Fingers close a pair of snips by pulling on this soft cover, and they must not slip forward onto the moving joints ahead of x = 60, where x runs to the rear from the handle's pivot and y outward. Beneath it is a steel channel 12 mm wide with its back at y = 23.5, an inner edge rising from y = 10.4 at x = 55 to 15.5 at x = 148, an end at x = 168, and 0.4 mm barbs on the inner edge at x = 115, 127 and 139; the opposite grip needs everything below y = 3. The pull reaches 300 N near x = 140 with oily hands, the cover goes on from the rear without glue, and the works needs 30,000 a year.

The fingers need a stop that they can feel through a glove. A guard at x = 62 to 81 rises 16.5 mm beyond the outer side and widens to about 22 mm, against 17 mm for the body, so a finger cannot easily slip round it. It is moulded solid, at the price of a longer cooling time.

The grip is injection moulded in TPE over a side core. The core's 0.5° draft makes the pocket 1.6 mm narrower than the steel at x = 148, and the stretched TPE grips the channel and its barbs without glue.

The side walls are 2.5 to 3 mm thick as far as x = 160, and thinner at the steel's end. The inner wall grows to about 6 mm at x = 148, because the steel tapers there while the inner side of the grip stays almost straight for the hand. The solid end curves inward to y = 6, clear of the opposite grip.

The model, in CadQuery:

```python
"""Latch grip."""

from math import radians, sqrt, tan
import cadquery as cq

SHEET, BEND_R, HANDLE_W = 2, 1.6, 12
BACK_Y = 23.5
WAIST = (45.5, 9.9)
HEEL, END_X, END_Y = (148, 15.5), 168, 18.5  # the walls taper to the heel, and then to the end in the grip's tip
WALL_TOP = HANDLE_W / 2
GRIP_DRAFT, GRIP_FULLNESS, GUARD_FULLNESS, MOUTH_CHAMFER = 1.5, 4, 2.2, 0.7
POCKET_DRAFT = 0.5  # the pocket narrows, so the soft grip is stretched over the handle
LATCH_GRIP = dict(
    body=[(55, 8.7, 28, 8.5), (70, 9, 27.7, 8.5), (90, 9, 27.3, 8.5), (110, 9, 27.2, 8.5), (128, 9, 27.2, 8.5), (142, 9.2, 27.2, 8.3),
          (153, 9.8, 27.5, 8), (161, 10.2, 27.7, 7.7), (167.5, 9.3, 27.5, 6.7),  # thinner where no core reaches
          (172.5, 7.8, 26.8, 5.3), (178, 6.3, 24.5, 4.5), (182, 6, 20.8, 3.9), (184.5, 7.5, 16, 2.6), (185.2, 9.5, 13, 1.2)],
    guard=[(17, 65, 78, 7.8), (25, 62.5, 81, 9.4), (30, 64.5, 75, 10.2), (35, 65.4, 73.7, 10.6), (39.5, 66.2, 73, 10.8),
           (42.7, 67, 72.3, 10.5), (44.2, 68.5, 71, 9.3)],
    nick=[(153, 9.3), (163, 11), (163.5, 8)])


def hyperbola(fullness):
    """The arc where the plane x = -1 cuts a 45 degree cone. It ends at z = fullness, and its end tangents meet at z = 1 / fullness."""
    cone = cq.Solid.makeCone(0.5, fullness, fullness - 0.5, cq.Vector(0, 0, 0.5))
    side = cq.Workplane("XY").box(2 * fullness, 4 * fullness, 4 * fullness).translate((-1 - fullness, 0, 0))
    return cq.Workplane(obj=cone).cut(side).edges("%HYPERBOLA").val()


def rib(x, y0, y1, z, fullness=GRIP_FULLNESS):
    """Four conic quarters across x, widest at the parting. Fullness must be above 1; 4 is nearly square."""
    arc = hyperbola(fullness)
    half_width, height = sqrt(fullness**2 - 1), fullness - 1 / fullness
    middle = (y0 + y1) / 2
    inset = min(z * tan(radians(GRIP_DRAFT)), (y1 - y0) / 4)
    edges = []
    for y, way, end in (y0, 1, z), (y1, -1, z), (y0, 1, -z), (y1, -1, -z):
        # the arc is stretched to run from (y, 0) to (middle, end), with its tangents meeting at the corner
        corner = y + way * inset
        to_side, to_middle = (y - corner, -end), (middle - corner, 0)
        across = [(b - a) / (2 * half_width) for a, b in zip(to_side, to_middle)]
        up = [(a + b) / (2 * height) for a, b in zip(to_side, to_middle)]
        edges.append(arc.transformGeometry(cq.Matrix([
            [1, 0, 0, x + 1],
            [0, across[0], up[0], corner - up[0] / fullness],
            [0, across[1], up[1], end - up[1] / fullness],
        ])))
    return cq.Wire.assembleEdges(edges)


def grip_body(grip):
    mouth, c = grip["body"][0], MOUTH_CHAMFER
    body = cq.Solid.makeLoft([rib(*row) for row in grip["body"]])
    lip = cq.Solid.makeLoft([rib(mouth[0] - c, mouth[1] + c, mouth[2] - c, mouth[3] - c), rib(*mouth)])
    guard = cq.Solid.makeLoft([
        rib(y, -x1, -x0, z, GUARD_FULLNESS).rotate(cq.Vector(0, 0, 0), cq.Vector(0, 0, 1), 90)
        for y, x0, x1, z in grip["guard"]
    ])
    nick = cq.Workplane("XY").polyline(grip["nick"]).close().extrude(HANDLE_W, both=True)
    return (
        cq.Workplane(obj=body)
        .union(cq.Workplane(obj=lip))
        .union(cq.Workplane(obj=guard))
        .cut(nick)
    )


def pocket(grip):
    """The room for the handle."""
    ribs = []
    for x, y0 in WAIST, HEEL, (END_X + 0.5, END_Y):
        close = max(x - grip["body"][0][0], 0) * tan(radians(POCKET_DRAFT))
        y1, z, r = BACK_Y - close, WALL_TOP - close, min(BEND_R + SHEET, (BACK_Y - y0) / 2)
        ribs.append(
            cq.Workplane("YZ", origin=(x, 0, 0))
            .moveTo(y0 + 0.5, -z)
            .lineTo(y1 - r, -z)
            .tangentArcPoint((y1, r - z), relative=False)
            .lineTo(y1, z - r)
            .tangentArcPoint((y1 - r, z), relative=False)
            .lineTo(y0 + 0.5, z)
            .tangentArcPoint((y0, z - 0.5), relative=False)
            .lineTo(y0, 0.5 - z)
            .tangentArcPoint((y0 + 0.5, -z), relative=False)
            .close()
            .val()
        )
    return cq.Workplane(obj=cq.Solid.makeLoft(ribs, True))


grip = LATCH_GRIP

result = grip_body(grip).cut(pocket(grip))
```
